- Job: keeps hose water out of a mower's control-board box, between the box wall and the tray that closes it.
- The wall's lower edge is 1.5 mm thick. Its middle line, in mm, is symmetric about x = 0: (29.5, 17.5), (29.5, −9), (66, −9), (68, 70), with corner radii of 4, 5, 6 and 6.
- The closed tray's flat floor lies 2 mm under that edge; hard stops set this gap.
- The tray has a rim 2.2 mm outside the middle line. Inside the line, a circuit board begins 2.5 mm away.
- Six screws close the tray, so the seal must yield to a light force.
- 20,000 a year, laid in by hand.

Six small screws in plastic can't press a solid rubber ring of this length evenly, so I choose closed-cell foam. It is 3 mm thick and the gap is 2, which squeezes it by a third and takes up the warp of two mouldings.

The strip is 4 mm wide and centred on the wall's line. The 1.5 mm edge then has 1.25 mm of foam to spare on either side if the ring is laid in slightly off. Outside, 0.2 mm of play to the tray's rim lets it drop in and still locates it.

It is cut in one piece from sheet on a steel-rule die. A U-shaped ring without joints has no ends to leak, and the flat tool follows the notch as easily as a rectangle.

CAD program (OpenSCAD, mm):

```openscad
// Panel gasket.

$fn = 96;

eps = 0.01;
PANEL_BOX = [[29.5, 17.5, 4], [29.5, -9, 5], [66, -9, 6], [68, 70, 6]];  // x, y, radius
TRAY_GASKET = [4, 3];

width = TRAY_GASKET[0];
t = TRAY_GASKET[1];

function unit(v) = v / norm(v);
function xy(c) = [c[0], c[1]];

// The corners of a symmetric outline from those at +x, listed from -y to +y.
function both_sides(left) = concat(
    left,
    [for (k = [len(left) - 1 : -1 : 0]) [-left[k][0], left[k][1], left[k][2]]]
);

// The arc of radius r that rounds corner p, with a and b the ways to its neighbours.
function turn(p, a, b, r) =
    let (
        half = acos(a * b) / 2,
        centre = p + unit(a + b) * r / sin(half),
        start = p + a * r / tan(half) - centre,
        from = atan2(start[1], start[0]),
        sweep = sign(cross(b, a)) * (180 - 2 * half),
        steps = ceil($fn * abs(sweep) / 360)
    )
    [for (i = [0 : steps])
        let (angle = from + sweep * i / steps)
        centre + r * [cos(angle), sin(angle)]];

// The anticlockwise outline through corners (x, y, radius).
function outline(corners) =
    let (n = len(corners))
    [for (k = [0 : n - 1])
        let (
            p = xy(corners[k]),
            a = unit(xy(corners[(k + n - 1) % n]) - p),
            b = unit(xy(corners[(k + 1) % n]) - p)
        )
        each turn(p, a, b, corners[k][2])];

module sketch(corners, grow = 0) {
    offset(delta = grow)
        polygon(outline(corners));
}

module gasket() {
    difference() {
        linear_extrude(height = t)
            sketch(both_sides(PANEL_BOX), grow = width / 2);
        translate([0, 0, -eps])
            linear_extrude(height = t + 2 * eps)
                sketch(both_sides(PANEL_BOX), grow = -width / 2);
    }
}

gasket();
```
